Each of three small servomotors in a painting robot drives its axis through a 9 mm wide toothed belt of 5 mm HTD pitch, and all three are to use the same driving pulley. The motor shaft is 14 mm in diameter and 23 mm long from its shoulder, with a 5 mm key standing 2 mm proud; from that shoulder the belt runs from 10.5 to 19.5 mm. The driven pulleys have 40, 28 and 28 teeth for reductions of 2, 1.4 and 1.4, and guide the belt only at the edge away from the motor. Peak torque is 2 N m, speed reaches about 4,000 rpm, and the year's need is 900.

All three ratios come out at 20 teeth, which makes one pulley for three places. The belt pull is 2 / 0.0159 ≈ 126 N, well within 6061-T6. At 900 a year it is turned from bar, its grooves are milled and the keyway is broached.

Twenty teeth leave little metal round a 14 mm shaft, so I check the thinnest place. The grooves go down to a radius of 13.15 mm and the keyway's corners reach 9.6 mm, which leaves 3.5 mm.

The pulley is 21 mm long and rests on the shaft's shoulder. Its teeth run from 9.5 to 21 mm, so the belt has at least 1 mm to spare at each side. A 36 mm rim on the motor side guides the edge that the driven pulleys leave free.

The 28 mm hub behind the rim has an M4 set screw over the key. It stops endways creep.

The part in CadQuery (millimetres):

```python
"""Motor pulley."""

import math
import cadquery as cq

LEAD_IN = 0.5
SHAFT, KEY = 14, 5
KEY_PROUD = 2  # DIN 6885; the hub's keyway is 0.3 deeper
BELT_PITCH = 5
PITCH_LINE = 0.57
GROOVE = (3.4, 2.2)
MOTOR_TEETH = 20

MOTOR_PULLEY_R = round(MOTOR_TEETH * BELT_PITCH / math.tau - PITCH_LINE, 2)
MOTOR_PULLEY_TEETH_Z = (9.5, 21)

z0, z1 = MOTOR_PULLEY_TEETH_Z
bore_r = SHAFT / 2
keyway_reach = bore_r + KEY_PROUD + 0.3

outside = [(13.5, 0), (14, 0.5), (14, 8), (18, 8), (18, z0), (MOTOR_PULLEY_R, z0), (MOTOR_PULLEY_R, z1)]
bore = [(bore_r + LEAD_IN, z1), (bore_r, z1 - LEAD_IN), (bore_r, LEAD_IN), (bore_r + LEAD_IN, 0)]
blank = cq.Workplane("XZ").polyline(outside + bore).close().revolve(360, (0, 0), (0, 1))

grooves = (
    cq.Workplane("XY")
    .workplane(offset=z0)
    .polarArray(MOTOR_PULLEY_R - GROOVE[1] + 4, 0, 360, MOTOR_TEETH)
    .slot2D(8, GROOVE[0])
    .extrude(z1 - z0)
)

keyway = cq.Workplane("XY").box(keyway_reach, KEY, z1, centered=(False, True, False))

set_screw = cq.Workplane("YZ", origin=(14, 0, 4)).circle(4 / 2).extrude(-7)

result = blank.cut(grooves).cut(keyway).cut(set_screw)
```
